A hobby servo has a shaft at one end only. This part gives it a second pivot, in line with the shaft, on its plain base.

- Datum: middle of the base, which is 40 × 20 mm, its edges chamfered 0.3 mm. The shaft axis lies 10 mm from it along the length.
- The base's four corner screws, at (±17.5, ±7.5), stay uncovered.
- A double-sided foam pad, 0.8 mm thick, lies on the base. It can't carry side load.
- Facing it: a fixed bush, bore 4.3 mm with a 0.3 mm chamfer at its mouth, its Ø10 face 4.2 mm from the base. End play 0.4 mm; at least 3.9 mm of bore can be used.
- In some joints two walls stand 12.7 mm to each side of the axis, and the part should steady the servo between them.
- In others the base stands in a stepped opening, 40.6 × 20.6 mm with steps out to 43 × 8.6 and 28.6 × 23 mm, whose face lies 0.4 mm behind the base.
- Load: 90 N sideways, along the case. Motion: up to ±60°.
- 3,600 a year.

Since the foam can't take side load, the part has to grip the case itself. Four lips, 1.2 mm thick, reach 1.8 mm over the base with 0.1 mm of play across each pair, and so centre the pivot on the shaft. Their draft leans them away from the case, so it bears close to the root, 0.6 mm beyond the fillet: 90 N × 0.6 mm on an 8 × 1.2 mm end lip is about 28 MPa. A 0.5 mm fillet strengthens each root.

The 2 mm pad is 25.2 mm wide, which leaves 0.1 mm to each wall. Its ends narrow to 10 mm, between the corner screws.

A Ø10 hub, 1 mm high, sets the end play. On it stands a Ø4 stub, 4.4 mm long. Loaded 2.4 mm up, it sees about 35 MPa at its root, also filleted.

At 3,600 a year a small mould pays. Polycarbonate is tough enough for the thin lips. The mould parts at the taped face, with 1° of draft on pad and hub and 0.5° on the lips.

CAD program (build123d, mm):

```python
"""Hinge. Origin at the middle of its taped face. Four lips go over the servo's base: they centre the stub on the shaft and take its side load.
Where a wall stands on each side of the servo, the pad's long edges bear on the two walls."""

from build123d import *

INCH = 25.4
DRAFT = 1
LEAD_IN = 0.3
SERVO_L = 40
SERVO_W = 20
SERVO_MID = 10  # from the shaft to the middle of the case
WINDOW_PLAY = 0.6
TAPE_T = 0.8
PAD_T = 2
HUB_D = 10
HUB_H = 1
STUB_D = 4
STUB_H = 4.4
PAD_L, PAD_END_W = 30, 10  # the pad's broad middle; its ends, between the case screws
LIP_T, LIP_GRIP, LIP_PLAY, LIP_INSET = 1.2, 1.8, 0.1, 1
ROOT_R = 0.5
PANEL_GAP = INCH
PANEL_FIT = PANEL_GAP / 2 - 0.1  # half the pad's width: 0.1 mm short of the wall
ON_BASE = (Align.CENTER, Align.CENTER, Align.MIN)


def rounded_outline(points, radius):
    with BuildSketch() as outline:
        Polygon(*points, align=None)
        fillet(outline.vertices(), radius)
    face = outline.face()
    return face if face.normal_at().Z > 0 else -face


def cross(length, width, end_length, end_width):
    """The corners of a broad middle with a narrow end at each side."""
    quarter = [(end_length / 2, end_width / 2), (length / 2, end_width / 2), (length / 2, width / 2)]
    half = quarter + [(-x, y) for x, y in quarter[::-1]]
    return half + [(-x, -y) for x, y in half]


def innermost(outline):
    return outline.edges().sort_by(lambda edge: edge.distance_to((0, 0, 0)))[0]


lip_h, ends = TAPE_T + LIP_GRIP, SERVO_L + 2 * LIP_T + WINDOW_PLAY
with BuildPart() as hinge:
    extrude(rounded_outline(cross(PAD_L, 2 * PANEL_FIT, ends, PAD_END_W), 1), PAD_T, taper=DRAFT)
    with BuildSketch(Plane.XY.offset(PAD_T)):
        with Locations((SERVO_MID, 0)):
            Circle(HUB_D / 2)
    extrude(amount=HUB_H, taper=DRAFT)
    with Locations((SERVO_MID, 0, PAD_T + HUB_H)):
        Cylinder(STUB_D / 2, STUB_H, align=ON_BASE)
    fillet(hinge.edges().filter_by(lambda edge: edge.is_closed).sort_by(SortBy.RADIUS)[:2].sort_by(Axis.Z)[0], ROOT_R)
    chamfer(hinge.edges().sort_by(Axis.Z)[-1], ROOT_R)
    with BuildSketch():
        with GridLocations(0, SERVO_W + LIP_PLAY + LIP_T, 1, 2):
            Rectangle(PAD_L - 2 * LIP_INSET, LIP_T)
        with GridLocations(SERVO_L + LIP_PLAY + LIP_T, 0, 2, 1):
            Rectangle(LIP_T, PAD_END_W - 2 * LIP_INSET)
    extrude(amount=-lip_h, taper=DRAFT / 2)
    chamfer([innermost(tip) for tip in hinge.faces().group_by(Axis.Z)[0]], LEAD_IN)
    fillet([innermost(root) for root in hinge.faces().sort_by(SortBy.AREA).filter_by(lambda face: abs(face.center().Z) < 0.01)[-1].inner_wires()], ROOT_R)

result = hinge.part
```
